On the base column of a robot we want a small strip to carry the zero mark of the turning axis, so that a fitter can see at a glance how the arm stands. The column is painted iron, nearly cylindrical, with a radius of 224.2 to 224.5 mm at that height. Its top edge is 316 above the mounting face.

Two M3 threads are provided at a height of 304.5, 9 degrees to each side of the strip's middle. The strip bears no load, but it is hosed and wiped every day, so it must lie close to the column and have no sharp edges. The mark needs at least 50 mm of clear width between the screw heads. Make it for 100 robots a year.

A mark that is wiped daily should not depend on paint, so the strip is bare 304, 1.5 mm thick. It is laser-cut flat, rolled to an inner radius of 224.5 and tumbled, which takes off the sharp edges. Rolled this way it lies within 0.4 mm of the slightly tapered column.

It spans 22 degrees, about 87 mm of arc. The screws stand 71 mm apart, so some 65 mm stays clear between their heads for the mark, and 6 mm of metal is left beyond each hole. With a height of 15, centred on the screws, its top edge ends 4 mm under the column's edge. The two holes are 3.4 for M3.

A blank strip would tell the fitter nothing, so a zero line runs up its middle, 1 wide and 0.2 deep, over the whole height. The laser engraves it while the strip is flat. The turning shoulder just above the column has no line yet, and without one there is nothing to read the mark against. Its designer is asked to cut one where it stands over the strip's line with the axis at zero: 30 long, and 2 wide and 1 deep, so that it still shows under the paint. A lug juts out some 20 mm from the shoulder there and would hide a line on the wall beneath it, so the line belongs on the lug's side, from its lower edge up.

CAD program (build123d, mm):

```python
"""Index plate. The column's axis is z, and z = 0 is the strip's lower edge, 297 above the mounting face; the strip's middle lies on +x."""

import math
from typing import Callable, NamedTuple
from build123d import *

class Holes(NamedTuple):
    """Holes at points of a frame. They start at height z and are drilled from the side way; a spot face of diameter sink lies at z, open for rise above."""
    at: Location
    points: list
    z: float
    way: int
    d: float
    depth: float
    kind: str = "through"
    sink: float = 0
    rise: float = 0
    fine: float = 0

    @property
    def pitch(self):
        return self.fine or PITCH.get(self.d, 0)


class Seat(NamedTuple):
    """A round machined face at height z, from radius inner to r, open for rise toward the side way, with a lead-in at its mouth."""
    at: Location
    r: float
    z: float
    way: int
    rise: float
    inner: float = 0
    lead: float = 0


class Rim(NamedTuple):
    """A broken edge of radius r, on a face at height z that looks toward the side way; side is 1 round the outside and -1 round a bore."""
    at: Location
    r: float
    z: float
    way: int
    side: int = 1


class Verge(NamedTuple):
    """A broken edge round a face of any outline. The frame's z looks out of the face; sketch(by) is the outline, drawn in by so much."""
    at: Location
    sketch: Callable


def polar(r, degrees):
    return r * math.cos(math.radians(degrees)), r * math.sin(math.radians(degrees))


def frame(origin, z, x):
    return Plane(origin, x_dir=x, z_dir=z).location


def clear(at, points, z, way, thread, depth, rise=0):
    return Holes(at, points, z, way, CLEARANCE[thread], depth, "through", SPOT[thread] if rise else 0, rise)


def tapped(at, points, z, way, thread, depth, through=False, fine=0):
    return Holes(at, points, z, way, thread, depth, "tapped through" if through else "tapped", fine=fine)


HERE = Location()
CENTRE = [(0, 0)]
ALONG_X = frame((0, 0, 0), (1, 0, 0), (0, 1, 0))
FLIP = Rot(180, 0, 0)
PITCH = {3: 0.5, 4: 0.7, 5: 0.8, 6: 1, 8: 1.25, 10: 1.5, 12: 1.75, 16: 2, 20: 2.5, 24: 3}
CLEARANCE = {3: 3.4, 4: 4.5, 5: 5.5, 6: 6.6, 8: 9, 10: 11, 12: 13.5, 16: 17.5, 20: 22}
SPOT = {5: 10, 6: 11, 8: 15, 10: 18, 12: 20, 16: 26}
EDGE_BREAK = 0.5
INDEX_R = 224.5
INDEX_ANGLE = 22
INDEX_SCREW_ANGLE = 9
INDEX_HEIGHT = 15
INDEX_THICK = 1.5
LINE_WIDTH, LINE_DEPTH = 1, 0.2  # the zero line, engraved while the strip is flat
INDEX_SCREWS = [tapped(Rot(0, 0, side * INDEX_SCREW_ANGLE) * Pos(0, 0, INDEX_HEIGHT / 2) * ALONG_X, CENTRE, INDEX_R, 1, 3, 11, True) for side in (1, -1)]


def outline(points, plane=Plane.XY):
    """A polygon; a third number rounds that corner."""
    face = Face(Wire.make_polygon([(p[0], p[1], 0) for p in points]))
    for u, v, r in (p for p in points if len(p) == 3):
        face = face.fillet_2d(r, [face.vertices().sort_by_distance((u, v, 0))[0]])
    return plane * face


def turned(profile, at=HERE, mode=Mode.ADD):
    """Revolves a half section (r, z) about the frame's z."""
    revolve(at * outline(profile, Plane.XZ), Axis(at.position, Plane(at).z_dir), mode=mode)


def raised(sketch, z0, z1, at=HERE, mode=Mode.ADD):
    """Extrudes sketches drawn in XY from z0 to z1 of the frame."""
    sketches = sketch if isinstance(sketch, list) else [sketch]
    extrude([at * Pos(0, 0, z0) * s for s in sketches], z1 - z0, dir=Plane(at).z_dir, mode=mode)


def sector(inner, outer, start, end):
    arcs = [[polar(r, a) for a in (start, (start + end) / 2, end)] for r in (inner, outer)]
    return Face(Wire([Edge.make_three_point_arc(*arcs[1]), Edge.make_line(arcs[1][2], arcs[0][2]), Edge.make_three_point_arc(*arcs[0][::-1]), Edge.make_line(arcs[0][0], arcs[1][0])]))


def pilot_drill(h):
    """Diameter and full depth of the drill that goes before a tap or reamer."""
    if h.kind.startswith("tapped"):
        return round(h.d - h.pitch - 0.01, 1) if h.d != 8 else 6.8, h.depth + 2 * h.pitch
    if h.kind.startswith("reamed"):
        return round(h.d) - (0.2 if h.d <= 13 else 0.5), h.depth + 0.5 * (h.kind == "reamed")
    return h.d, h.depth


def machined(*features):
    """Cuts seats, holes and edge breaks."""
    for f in features:
        if isinstance(f, Verge):
            kept = Solid.make_loft([(Pos(0, 0, z) * f.sketch(EDGE_BREAK + z)).outer_wire() for z in (-3, 1)], ruled=True)
            add(f.at * (Solid.extrude(Pos(0, 0, -2.5) * f.sketch(-1.5), (0, 0, 3)) - kept), mode=Mode.SUBTRACT)
            continue
        if isinstance(f, Rim):
            turned([(f.r + f.side * out, f.z + f.way * h) for out, h in ((-1 - EDGE_BREAK, 1), (1, 1), (1, -1 - EDGE_BREAK))], f.at, Mode.SUBTRACT)
            continue
        if isinstance(f, Seat):
            mouth = [(f.r, f.rise - f.lead), (f.r + f.lead, f.rise)] if f.lead else [(f.r, f.rise)]
            turned([(r, f.z + f.way * h) for r, h in [(f.inner, 0), (f.r, 0), *mouth, (f.inner, f.rise)]], f.at, Mode.SUBTRACT)
            continue
        core, deep = pilot_drill(f)
        profile = [(0, f.rise), (f.sink / 2, f.rise), (f.sink / 2, 0)] if f.sink else [(0, 0)]
        profile += [(f.d / 2, 0), (f.d / 2, -f.depth)]
        profile += [(core / 2, -f.depth), (core / 2, -deep), (0, -deep - 0.3 * core)] if "through" not in f.kind else [(0, -f.depth)]
        hole = Solid.revolve(outline(profile, Plane.XZ), 360, Axis.Z)
        add([at * hole for at in mouths(f)], mode=Mode.SUBTRACT)


def mouths(h, lift=0):
    """A place at each hole's mouth, z out of the hole."""
    return [h.at * Pos(u, v, h.z + h.way * lift) * (HERE if h.way > 0 else FLIP) for u, v in h.points]


with BuildPart() as plate:
    raised(sector(INDEX_R, INDEX_R + INDEX_THICK, -INDEX_ANGLE / 2, INDEX_ANGLE / 2), 0, INDEX_HEIGHT)
    front, half = INDEX_R + INDEX_THICK, LINE_WIDTH / 2
    raised(outline([(front - LINE_DEPTH, -half), (front + 1, -half), (front + 1, half), (front - LINE_DEPTH, half)]), 0, INDEX_HEIGHT, mode=Mode.SUBTRACT)  # the zero line
    machined(*(clear(h.at, CENTRE, INDEX_R + INDEX_THICK, 1, 3, INDEX_THICK + 1) for h in INDEX_SCREWS))

result = plate.part
```
